- Holds two sealed ball bearings, 10 × 26 × 8 mm, side by side at the end of a brush roller.
- Datum: outer face of a 4 mm steel plate, z = 0, outward positive. The plate has a 34.2 mm hole and two M4 threads opposite each other, 23.5 mm from the axis.
- Inside, the turning roller has a 38 mm recess, whose bottom lies at z = -17.5 and can come 1 mm nearer.
- Outside, a pulley hub of 33 mm diameter begins at z = 3.5 on the driven ends.
- The outer bearing's outer face lies at z = 1. The 10 mm shaft and the inner rings must turn freely.
- Belt pull: up to 175 N at z = 17.4.
- Splashed with water and detergent.
- Four in each machine, 4,000 a year.

Bearing seat, spigot and flange face must run true to each other, so all three are turned from 6061 bar in one chucking. Anodising protects the part against neutral detergent.

The 34 mm barrel centres in the plate's hole and leaves a 4 mm wall round the bearings. It ends at z = -16, which keeps 0.5 mm from the roller at its worst position. The seat is 25.99 mm in diameter, a light press fit. Both bearings go in from the inside against a 2 mm lip; its 22 mm bore touches only the outer ring.

The belt pulls 20.4 mm outside the outer bearing's middle, and the bearings are 8 mm apart, so the outer one takes 175 × 28.4 / 8 = 620 N. A 58 mm flange on the plate's face holds the housing square against that tilt. It is 3 mm thick and so clears the pulley by 0.5 mm. Two 4.5 mm holes take the screws.

The model, in build123d:

```python
"""Bearing housing."""

import math
from build123d import *

CUP_HOLE = 4.5
BEARING = (10, 26, 8)  # 6000, stainless and sealed: bore, outside, width
CARTRIDGE_D, CARTRIDGE_FLANGE, CARTRIDGE_IN, CARTRIDGE_SCREW_R = 34, (58, 3), 16, 23.5
FRONT_VIEW = Plane.XZ


def shape(points):
    """A face through corners (u, v) or (u, v, radius)."""
    corners = [Vector(p[0], p[1]) for p in points]
    ends = []
    for k, (p, corner) in enumerate(zip(points, corners)):
        if len(p) < 3 or not p[2]:
            ends.append((corner,))
            continue
        a, b = (corners[k - 1] - corner).normalized(), (corners[(k + 1) % len(corners)] - corner).normalized()
        half = math.acos(a.dot(b)) / 2
        reach = p[2] / math.tan(half)
        ends.append((corner + a * reach, corner + (a + b).normalized() * (p[2] / math.sin(half) - p[2]), corner + b * reach))
    edges = []
    for here, after in zip(ends, ends[1:] + ends[:1]):
        if len(here) == 3:
            edges.append(Edge.make_three_point_arc(*here))
        if (after[0] - here[-1]).length > 1e-6:
            edges.append(Edge.make_line(here[-1], after[0]))
    face = Face(Wire(edges))
    return face if face.normal_at().Z > 0 else -face


def ring_of(d, count=4, first=45, at=(0, 0)):
    return [(at[0] + d / 2 * math.cos(a), at[1] + d / 2 * math.sin(a)) for a in (math.radians(first + 360 * k / count) for k in range(count))]


def cartridge_screws(at=(0, 0)):
    return ring_of(2 * CARTRIDGE_SCREW_R, 2, 0, at)


def turned(points):
    """A piece turned about z from (radius, z) corners."""
    with BuildPart() as piece:
        with BuildSketch(FRONT_VIEW):
            add(shape(points))
        revolve(axis=Axis.Z)
    return piece.part


def cartridge_profile():
    (flange, high), seat, barrel = CARTRIDGE_FLANGE, BEARING[1] / 2 - 0.005, CARTRIDGE_D / 2  # seat M7
    inside = [(seat + 0.5, -CARTRIDGE_IN), (seat, 0.5 - CARTRIDGE_IN), (seat, 1), (seat - 2, 1), (seat - 2, high)]
    outside = [(barrel - 0.6, -CARTRIDGE_IN), (barrel, 0.6 - CARTRIDGE_IN), (barrel, 0), (flange / 2, 0), (flange / 2, high)]
    return inside, outside


inside, outside = cartridge_profile()
with BuildPart() as housing:
    add(turned(inside + outside[::-1]))
    with Locations([(x, y, CARTRIDGE_FLANGE[1]) for x, y in cartridge_screws()]):
        Hole(CUP_HOLE / 2)

result = housing.part
```
